In an adjustable tube clamp, fixed and moving jaw leaves pass between each other. This part keeps the fixed jaw leaves apart and leaves room for a moving one in its own layer.

Datum: x runs to the rear, y across, with the fixed notch's root at x = 10.

- The fixed and moving jaw leaves are both 1.1 mm thick. The moving one needs at least 0.3 mm of play.
- Seven spacers and seven fixed jaw leaves must stack to under 20 mm.
- The moving leaf has arms with inner faces at y = ±10.7. Fully closed, its 90 degree notch has its root at x = 4.2 and opens to the rear.
- The arms' ends must stop against this part at x = 20.5.
- A 5 mm rivet passes at (27, 0), and 4 mm spring pins are driven at (24, ±9.3).
- The cover plates are 30 mm wide and end at x = 39.5.
- The tube must not touch this part.
- 70,000 a year.

Thickness comes first. At 1.5 mm the moving leaf has 0.4 mm of play, and seven pairs make 7 x 2.6 = 18.2 mm.

In front the leaf is a tongue 20.8 mm wide, which leaves 0.3 mm to each moving arm and so helps to guide it. The tongue ends at x = 11.5, 1.5 mm behind the fixed notch's root, so the tube only meets the jaw leaves. Its corners are cut back 4 mm at 45 degrees, parallel to the closing notch, with about 0.6 mm between them.

At x = 20.5 the leaf widens to 29.6 mm. These shoulders are the closing stop.

It needs no hard edge, so cold-rolled DC01 is enough. At 70,000 a year it is pierced and blanked in one die, tumbled and blackened. The strip's own thickness sets the gap, with no machining.

The part in CadQuery (millimetres):

```python
"""Fixed spacer leaf."""

import cadquery as cq

RIVET_X, RIVET_D = 27, 5  # it draws both plates tight on the fixed stack
REAR_PIN_X = 24
REAR_PIN_Y = 9.3
REAR_PIN_D = 4
HOLE_PLAY = 0.1
SPACER_T = 1.5
LEAF_W = 29.6
LEAF_REAR = 38
APEX = 10  # each 90 degree notch from the axis, as set for 14 mm tube
THROAT = 10.7
SHOULDER_X, LEAF_PLAY = 20.5, 0.3  # the fixed spacers' shoulders stop the closed jaw
SET_BACK, SPACER_CHAMFER = 1.5, 4  # each spacer ends behind its notch, clear of the other jaw
SIDE = LEAF_W / 2
TONGUE = THROAT - LEAF_PLAY
SPACER_NOSE = [(APEX + SET_BACK + SPACER_CHAMFER, TONGUE, 1), (APEX + SET_BACK, TONGUE - SPACER_CHAMFER, 1)]


def both_sides(half):
    """An outline of corners (x, y, radius), from its half on +y."""
    return half + [(x, -y, r) for x, y, r in reversed(half) if y]


FIXED_SPACER = both_sides([(LEAF_REAR, SIDE, 1.5), (SHOULDER_X, SIDE, 0.8), (SHOULDER_X, TONGUE, 0.8)] + SPACER_NOSE)
REAR_PINS = [(REAR_PIN_X, side * REAR_PIN_Y) for side in (-1, 1)]

piece = cq.Workplane("XY").polyline([(x, y) for x, y, _ in FIXED_SPACER]).close().extrude(SPACER_T)
for x, y, radius in FIXED_SPACER:
    piece = piece.edges(cq.selectors.NearestToPointSelector((x, y, SPACER_T / 2))).fillet(radius)

result = (
    piece.faces(">Z")
    .workplane(origin=(0, 0, SPACER_T))
    .pushPoints([(RIVET_X, 0)])
    .hole(RIVET_D + HOLE_PLAY)
    .pushPoints(REAR_PINS)
    .hole(REAR_PIN_D)
)
```
